A high-voltage switch hangs inside a sealed stainless tank and its drive stands outside, and this part carries both through a 16.2 mm hole in the tank's 2.5 mm front wall without letting out dry air at 0.02 MPa above atmosphere. Measured from the wall's outer face, the drive's plate sits 56 mm out, held by an M8 stud that enters 12 mm, and the switch's end plate sits 22.5 mm in, held at 11 of the 17 places by an M8 bolt that enters 11 mm. In the worst case four of these parts share a drive torque estimated at 85 N·m, each 221 mm from their common centre, with the force acting 114 mm out from the wall; the room outside is damp, and 5,100 are needed a year.

A 2.5 mm wall can hold neither a drive nor a switch by itself, so one solid post runs through it and both can be bolted to its ends. Each post takes 85 / (4 × 0.221) = 96 N, which bends it at the wall with 96 × 0.114 = 11 N·m. A 16 mm section (402 mm³) then sees 27 MPa.

- **Shoulder:** the post is 20 mm thick outside and 16 mm inside. The step rests on the wall's outer face, so every post stands out the same 56 mm and the drive's plate lies flat. The thinner end has 0.1 mm of play all round in its hole, a narrow gap to weld.
- **Threads:** both are M8, 16 mm deep, which is enough for the stud's 12 mm and the bolt's 11 mm. They are blind, and 37 mm of solid metal between them keeps the gas in.

Stainless 304 welds to the stainless tank and needs no coating. All surfaces are round, so the post is turned from bar, tapped at both ends and passivated.

CAD program (CadQuery, mm):

```python
"""Tank boss."""

import cadquery as cq

UP = 1
DOWN = -1
PITCH = {4: 0.7, 5: 0.8, 6: 1, 8: 1.25, 10: 1.5, 12: 1.5, 16: 2, 20: 1.5, 22: 1.5, 70: 2}
POINT = 0.3  # length of a drill's point, in diameters
TANK_Y = 210
POLE_PITCH = 150
PHASES_Y = (530 - POLE_PITCH, 530, 530 + POLE_PITCH)
FRAME_L = 585
END_PLATE_T = 5
REAR_Z = 56
PHASES_Z = [TANK_Y - y for y in PHASES_Y]
FRAME_FRONT = PHASES_Z[1] + FRAME_L / 2


def turn(points):
    """Revolves a half section of (diameter, z) about z."""
    section = cq.Workplane("XZ").polyline([(d / 2, z) for d, z in points]).close()
    return section.revolve(360, (0, 0, 0), (0, 1, 0))


def shaft(start, *steps, lead=0.5):
    """Revolves a stepped shaft from z = start through steps of (diameter, end), with both ends chamfered."""
    points, z = [], start
    for d, end in steps:
        points += [(d, z), (d, end)]
        z = end
    first, last = steps[0][0], steps[-1][0]
    return turn([(0, start), (first - 2 * lead, start), (first, start + lead), *points[1:-1], (last, z - lead), (last - 2 * lead, z), (0, z)])


def tap_drill(d):
    return round(d - PITCH[d] + 0.01, 1)


def tap(d, depth, mouth, way):
    """A blind tapped hole from its mouth along a way: the thread, two pitches of core hole, and the drill's point."""
    core, floor = tap_drill(d), depth + 2 * PITCH[d]
    points = [(0, 0), (d, 0), (d, depth), (core, depth), (core, floor), (0, floor + POINT * core)]
    return turn([(diameter, mouth + way * z) for diameter, z in points])


BOSS_IN = FRAME_FRONT + END_PLATE_T


def make_tank_boss():
    """Welded through the front wall: the drive stands on its outer end, the switch on its inner end."""
    return (
        shaft(BOSS_IN, (16, 0), (20, REAR_Z))
        .cut(tap(8, 16, REAR_Z, DOWN))
        .cut(tap(8, 16, BOSS_IN, UP))
    )


result = make_tank_boss()
```
